- Job: hold two horizontal plates of a small robot 51 mm apart, and carry an infrared distance sensor that looks outward between them.
- Datum: the post's centre, z up, sensor looking toward -y.
- Each plate is 3 mm thick and has two 3.4 mm holes at x = ±15, y = 0, for M3 screws 6 mm long.
- The sensor stands upright. Its body is 13 wide, 29.5 tall and 13.5 deep. Its ears are 1.5 thick and 44.5 long overall, with M3 holes 37 apart. Its connector tab, 10.1 mm tall, points toward +x at mid-height.
- The sensor's face must stand proud of everything beside it.
- Room to the plates' rim: 13 mm from the centre toward -y.
- Load: the robot may be held upside down by its lower plate, which pulls with 14 N on three posts.
- Three a year, used indoors.

Two jobs meet here: a spacer with threads at both ends, and a seat for a sensor. For three pieces a year I mill the post from 6061-T6, which takes M3 threads directly, and anodise it.

Seen from the front it is an I: 39 mm wide at the plates, with flanges 3.5 mm thick and a web 20 mm wide. The flanges reach out to the screws at ±15 mm. The 6 mm screws pass 3 mm of plate and find 3 mm of thread, ample for about 5 N per post.

The sensor sits in a pocket 13.6 by 45.4 mm and 11.5 mm deep. This leaves 3.2 mm of web on each side and 7.5 mm behind for the ear screws. The post is 19 mm deep, so the sensor's face stands 2 mm proud and nothing shades it. A notch 11 mm tall opens the pocket toward +x for the plug. Corners of 3.2 mm radius let an ordinary end mill reach everything.

The model, in CadQuery:

```python
"""Sensor post."""

import cadquery as cq

M3 = 3
POST_H = 51
POST_W, POST_DEPTH, POST_WEB, POST_FLANGE, POST_FILLET, POST_PITCH = 39, 19, 20, 3.5, 3.2, 30
RANGER_PITCH = 37
NEST_W, NEST_L, NEST_DEPTH, NOTCH_W = 13.6, 45.4, 11.5, 11
RANGER_BACK = NEST_DEPTH - POST_DEPTH / 2


def across(y):
    """A workplane with x and z as its axes; it extrudes toward -y."""
    return cq.Workplane("XZ", origin=(0, y, 0))


def post_outline():
    channels = (
        across(0)
        .pushPoints([(-(POST_WEB + POST_W) / 2, 0), ((POST_WEB + POST_W) / 2, 0)])
        .rect(POST_W, POST_H - 2 * POST_FLANGE)
        .extrude(POST_DEPTH, both=True)
        .edges("|Y")
        .fillet(POST_FILLET)
    )
    return cq.Workplane("XY").box(POST_W, POST_DEPTH, POST_H).cut(channels)


nest = across(RANGER_BACK).rect(NEST_W, NEST_L).extrude(NEST_DEPTH).edges("|Y").fillet(POST_FILLET)
notch = across(RANGER_BACK).center(POST_WEB / 2, 0).rect(POST_WEB, NOTCH_W).extrude(NEST_DEPTH)

ranger_holes = (
    across(0)
    .pushPoints([(0, -RANGER_PITCH / 2), (0, RANGER_PITCH / 2)])
    .circle(M3 / 2)
    .extrude(POST_DEPTH, both=True)
)
post_holes = (
    cq.Workplane("XY")
    .pushPoints([(-POST_PITCH / 2, 0), (POST_PITCH / 2, 0)])
    .circle(M3 / 2)
    .extrude(POST_H, both=True)
)

result = post_outline().cut(nest).cut(notch).cut(ranger_holes).cut(post_holes)
```
